One unit has to join a compressor's oil filter, thermostat and hoses. It hangs on an upright 2 mm steel wall that can be reached from both sides.

Thermostat cartridge, bought; depths in mm from its seat, the datum: G3/4 plug; sliding sleeve 21.95 diameter, covering 30 to 50 when cold and moving 10 deeper when hot; spring seat at 66; nose 10.8 diameter, ending at 57 cold and 67 hot, which must then close the bypass.

Cold oil goes straight to the filter; hot oil goes through the cooler first. Filter: spin-on, 76 diameter, on a 3/4-16 UNF nipple that goes 12 into the head, gasket 62 inside and 72 outside, inlets on a 48 circle, outlet in the middle; it hangs down and needs 20 round it for a wrench. Hose and check valve ends: G1/2, 13 long. The vessel's hose comes from below, both cooler hoses from above; the check valve sits at the end opposite the thermostat.

24 l/min, 16 bar, 95 °C. 600 a year.

Every passage can be a straight drilling, so I mill the head from a 100 × 150 × 70 mm block of 6061-T6. That needs no casting cores at 600 a year.

A 22 H8 bore, 66 mm deep, takes the sleeve and spring. The inlet meets it at 24 mm, ahead of the sleeve. The 10 mm cooler port meets it at 36 mm, where the cold sleeve covers it. From the floor an 11 mm bypass runs on, and the hot nose enters it by 1 mm.

The bypass ends in the cooler's return at 80 mm. That 12 mm hole goes right through the block and opens over the filter's inlets, since the filter's axis is 24 mm further on. Clean oil rises in the middle and leaves at the far end.

The ports lie 60 mm from the wall, which leaves 22 mm beside the filter. Two M8 threads in the back hold the head through the wall.

CAD program (build123d, mm):

```python
"""Oil filter head. Cold oil takes the bypass past the thermostat to the filter; hot oil goes round through the cooler.

The origin is in the middle of the block's length and height, 60 from the wall, which stands toward -x; z points up.
The thermostat's seat is the face at y = -75, and its depths run from there along +y.
"""

import math
from typing import NamedTuple
from build123d import *

X, Y, Z = Vector(1, 0, 0), Vector(0, 1, 0), Vector(0, 0, 1)
ORIGIN = (0, 0, 0)
CUT = Mode.SUBTRACT
G18, G14, G12, G34 = 9.73, 13.16, 20.96, 26.44  # ISO 228 pipe threads; those without a bonded seal are made up with thread sealant
NPT34, UNF34 = 26.67, 19.05  # 3/4 NPT air outlet, 3/4-16 UNF filter nipple
PITCH = {G18: 0.907, G14: 1.337, G12: 1.814, G34: 1.814, NPT34: 1.814, UNF34: 1.588,
         4: 0.7, 5: 0.8, 6: 1, 8: 1.25, 10: 1.5, 12: 1.75, 16: 1.5, 20: 1.5, 25: 1.5, 30: 1.5, 32: 1.5, 36: 1.5}
TAP_DRILL = {G18: 8.8, G14: 11.8, G12: 19.1, G34: 24.6, UNF34: 17.5, 5: 4.2, 6: 5, 8: 6.8, 10: 8.5, 12: 10.2, 30: 28.5, 36: 34.5}
SHORT_SOCKET_L = 21
DECK_Z = 650
BAY_X = 180
BAY_T = 2
COOLER_X = 480
COOLER_Z = 810
COOLER_L = 530
HEADER_W = 45
HEADER_X = (COOLER_L - HEADER_W) / 2
OIL_PORT_YS = (-60, 185)
DRIVE_Y, MOTOR_X = 115, 330
MOTOR_AXIS = 132
MOUNT_H = 30
BRACKET_T = 5
DRIVE_Z = DECK_Z + MOUNT_H + BRACKET_T + MOTOR_AXIS
BELL_L = 171
INLET_FACE = -34
INJECTION_PORT = (60, -136, 0)
VESSEL_X = 440
VESSEL_Y = -200
VESSEL_R = 109.5
VESSEL_PORTS = [(thread, X.rotate(Axis.Z, angle), z) for thread, angle, z in (  # all on the wet side of the separator
    (G34, 0, 430), (G34, 230, 337), (G34, 230, 247), (G12, 180, 167), (G12, 325, 440), (G14, 0, 360))]  # inlet, filler, glass, oil outlet, safety valve, gauge
OIL_HEAD_SIZE, OIL_HEAD_Y, OIL_HEAD_Z = (100, 150, 70), -210, 440
OIL_HEAD_REACH, OIL_STOP_L = 60, 50  # from the partition to the ports, which leaves 22 round the filter for a wrench
OIL_IN_Y, OIL_COOLER_Y, OIL_BACK_Y, OIL_FILTER_Y, THERMOSTAT_SEAT = -51, -39, 5, 29, 66
OIL_WAY, COOLER_PORT, OIL_BYPASS = 12, 10, 11
SPOOL_BORE = 22


def at(point, way=Z, x=None):
    """A place at point whose z points along way."""
    return Location(Plane(origin=point, x_dir=x, z_dir=way))


def facing(point, way, x=None):
    """A sketch plane at point whose normal is way."""
    return Plane(origin=point, x_dir=x, z_dir=way)


class Drilling(NamedTuple):
    """Like holes that run from their places along -z; depth is that of the full diameter."""
    places: list
    d: float
    depth: float
    thread: float = 0
    thread_depth: float = 0
    point: float = 140
    reamed: bool = False

    @property
    def tip(self):
        return self.depth + self.d / 2 / math.tan(math.radians(self.point / 2))


def tapping(places, thread, depth, drilled=None, point=140):
    return Drilling(places, TAP_DRILL[thread], drilled or depth + math.ceil(2.5 * PITCH[thread]), thread, depth, point)


def within(home, places, grip=0):
    """Where screws or fittings enter the piece that stands at home."""
    return [home.inverse() * p * Pos(0, 0, -grip) for p in places]


def holes(table):
    for hole in table:
        mouth = [(hole.d / 2, -hole.thread_depth), (hole.thread / 2, -hole.thread_depth), (hole.thread / 2, 0)] if hole.thread else [(hole.d / 2, 0)]
        with BuildPart(mode=Mode.PRIVATE) as room:
            turned([(0, 0), (0, -hole.tip), (hole.d / 2, -hole.depth), *mouth])
        add([place * room.part for place in hole.places], mode=CUT)


def turned(points, start=ORIGIN, way=Z, mode=Mode.ADD):
    """A profile of (radius, height) revolved about way."""
    radial = facing(start, way).x_dir
    with BuildSketch(facing(start, radial.cross(way), radial)) as profile:
        Polygon(*points, align=None)
    revolve(profile.sketch.faces(), Axis(start, way), mode=mode)


DECK = Pos(0, 0, DECK_Z)
COOLER = DECK * Pos(COOLER_X, 0, COOLER_Z)
AIR = Pos(MOTOR_X + BELL_L - INLET_FACE, DRIVE_Y, DRIVE_Z)
VESSEL = DECK * Pos(VESSEL_X, VESSEL_Y)
VESSEL_SOCKETS = [VESSEL * at(way * VESSEL_R + Z * z, way) for _, way, z in VESSEL_PORTS]
VESSEL_INLET, FILLER, SIGHT_GLASS, OIL_OUTLET, RELIEF_PORT, GAUGE_PORT = (p * Pos(0, 0, SHORT_SOCKET_L) for p in VESSEL_SOCKETS)
OIL_HEAD = DECK * Pos(BAY_X + OIL_HEAD_REACH, OIL_HEAD_Y, OIL_HEAD_Z)
OIL_FILTER = OIL_HEAD * at((0, OIL_FILTER_Y, -OIL_HEAD_SIZE[2] / 2), -Z)
OIL_THERMOSTAT = OIL_HEAD * at((0, -OIL_HEAD_SIZE[1] / 2, 0), -Y)
OIL_STOP = OIL_HEAD * at((0, OIL_HEAD_SIZE[1] / 2, 0), Y)
OIL_HOSE_ENDS = [
    OIL_OUTLET, OIL_HEAD * at((0, OIL_IN_Y, -OIL_HEAD_SIZE[2] / 2), -Z),
    OIL_HEAD * Pos(0, OIL_COOLER_Y, OIL_HEAD_SIZE[2] / 2), COOLER * at((-HEADER_X, OIL_PORT_YS[0], 0), -Z),
    COOLER * at((-HEADER_X, OIL_PORT_YS[1], 0), -Z), OIL_HEAD * Pos(0, OIL_BACK_Y, OIL_HEAD_SIZE[2] / 2),
    OIL_STOP * Pos(0, 0, OIL_STOP_L), AIR * at(INJECTION_PORT, -Y),
]
OIL_HEAD_BOLTS = [OIL_HEAD * at((-OIL_HEAD_REACH - BAY_T, y, 18), -X) for y in (-55, 55)]
OIL_IN, OIL_TO_COOLER, OIL_BACK, OIL_OUT = within(OIL_HEAD, [OIL_HOSE_ENDS[k] for k in (1, 2, 5)] + [OIL_STOP])
SPOOL_HOLE = Drilling(within(OIL_HEAD, [OIL_THERMOSTAT]), SPOOL_BORE, THERMOSTAT_SEAT, point=180)
OIL_HEAD_HOLES = [
    tapping([OIL_IN, OIL_TO_COOLER, OIL_BACK, OIL_OUT], G12, 16, drilled=20),
    tapping(within(OIL_HEAD, [OIL_THERMOSTAT]), G34, 15),
    tapping(within(OIL_HEAD, [OIL_FILTER]), UNF34, 15),
    SPOOL_HOLE,
    Drilling([OIL_IN], OIL_WAY, OIL_HEAD_SIZE[2] / 2),
    Drilling([OIL_TO_COOLER], COOLER_PORT, OIL_HEAD_SIZE[2] / 2),
    Drilling(within(OIL_HEAD, [OIL_THERMOSTAT]), OIL_BYPASS, OIL_HEAD_SIZE[1] / 2 + OIL_BACK_Y),  # bypass
    Drilling(within(OIL_HEAD, [OIL_FILTER]), 14, OIL_HEAD_SIZE[2] / 2 + 8),
    Drilling([OIL_BACK], OIL_WAY, OIL_HEAD_SIZE[2] + 0.5),
    Drilling([OIL_OUT], OIL_WAY, OIL_HEAD_SIZE[1] / 2 - OIL_FILTER_Y),
    tapping(within(OIL_HEAD, OIL_HEAD_BOLTS, BAY_T), 8, 17),
]

with BuildPart() as part:
    with Locations(X * -OIL_HEAD_REACH):
        Box(*OIL_HEAD_SIZE, align=(Align.MIN, Align.CENTER, Align.CENTER))
    holes(OIL_HEAD_HOLES)

result = part.part
```
